The back unit of a walking exoskeleton stands on two posts, and this is the right-hand one, 25 a year, indoors under covers; when the overhead safety line catches machine and wearer, it passes 1.9 kN from the top bar down to the pelvis beam. Heights are from the hip axis, on the post's centreline: the beam lies behind it (M8 at 98 and 136 mm), a handle outboard (M8 at 195 and 345), and the top bar inboard, its top at 573 mm (two M8 at 560, 24 mm apart). Light parts also screw on: the tray in front (M4 at 176 and 525), shells in front and behind (M4 at 235 and 490) and the vest in front (M6 at 208 and 262), all within a room 35 mm across and 60 mm deep.

This is a straight post with fittings on all four sides, so I saw it from 6061-T6 box tube, 25.4 × 50.8 × 3.175 mm, and drill it in a jig. It runs from 82 to 573 mm, 491 mm in all. The weakest section is at the top bar's screws, where about 297 mm² remain: 1.9 kN gives under 7 MPa of plain tension.

An M8 screw through both walls would squeeze the tube. So each head passes through a 14 mm hole in one wall and bears on the inside of the other, which has a 9 mm hole.

The wall holds only about four turns of an M4 thread and three of an M6. The light fittings therefore get 6.1 and 9.1 mm holes for blind rivet nuts. All holes are round and square to a face, so one jig serves.

The model, in CadQuery:

```python
"""Right upright."""

import cadquery as cq

CLEAR = {3: 3.4, 4: 4.5, 5: 5.5, 6: 6.6, 8: 9}
CAP_HEAD = {3: (5.5, 2.5), 4: (7, 3), 5: (8.5, 4), 6: (10, 5), 8: (13, 6)}  # ISO 4762: head, key
RIVET_NUT = {4: (6.1, 4.5, 10.5), 6: (9.1, 5.5, 14)}  # flush type, as set: hole, start of its thread, length
UPRIGHT = (25.4, 50.8, 3.175)
UPRIGHT_Z = (82, 573)
UPRIGHT_BOLTS_Z, TRAY_SCREWS_Z, SHELL_SCREWS_Z, VEST_SCREWS_Z = (98, 136), (176, 525), (235, 490), (208, 262)
TOP_BAR = (44.45, 25.4)
TOP_BAR_BOLTS_Y = (-12, 12)
TOP_BAR_Z = UPRIGHT_Z[1] - TOP_BAR[1] / 2
HANDLE_Z = (195, 345)


def holes(plane, offset, spots, d, depth):
    """Cylinders to cut, from a plane's offset along its normal; a negative depth runs against the normal."""
    return cq.Workplane(plane).workplane(offset=offset).pushPoints(spots).circle(d / 2).extrude(depth)


def make_left_upright():
    """Each M8 head passes through one wall, and bears on the inside of the other."""
    (w, deep, wall), head = UPRIGHT, CAP_HEAD[8][0] + 1
    piece = (
        cq.Workplane("XY", origin=(0, 0, UPRIGHT_Z[0]))
        .rect(w, deep)
        .rect(w - 2 * wall, deep - 2 * wall)
        .extrude(UPRIGHT_Z[1] - UPRIGHT_Z[0])
    )

    upright_bolts = [(0, z) for z in UPRIGHT_BOLTS_Z]
    handle_bolts = [(0, z) for z in HANDLE_Z]
    top_bar_bolts = [(y, TOP_BAR_Z) for y in TOP_BAR_BOLTS_Y]
    for d, through in (CLEAR[8], True), (head, False):
        piece = (
            piece.cut(holes("XZ", deep / 2, upright_bolts, d, -deep if through else -wall))
            .cut(holes("YZ", -w / 2, handle_bolts, d, w if through else wall))
            .cut(holes("YZ", w / 2, top_bar_bolts, d, -w if through else -wall))
        )

    front = [(0, z) for z in TRAY_SCREWS_Z + SHELL_SCREWS_Z]
    back = [(0, z) for z in SHELL_SCREWS_Z]
    vest = [(0, z) for z in VEST_SCREWS_Z]
    return (
        piece.cut(holes("XZ", deep / 2, front, RIVET_NUT[4][0], -wall))
        .cut(holes("XZ", -deep / 2, back, RIVET_NUT[4][0], wall))
        .cut(holes("XZ", deep / 2, vest, RIVET_NUT[6][0], -wall))
    )


left = make_left_upright()

result = left.mirror("YZ")
```
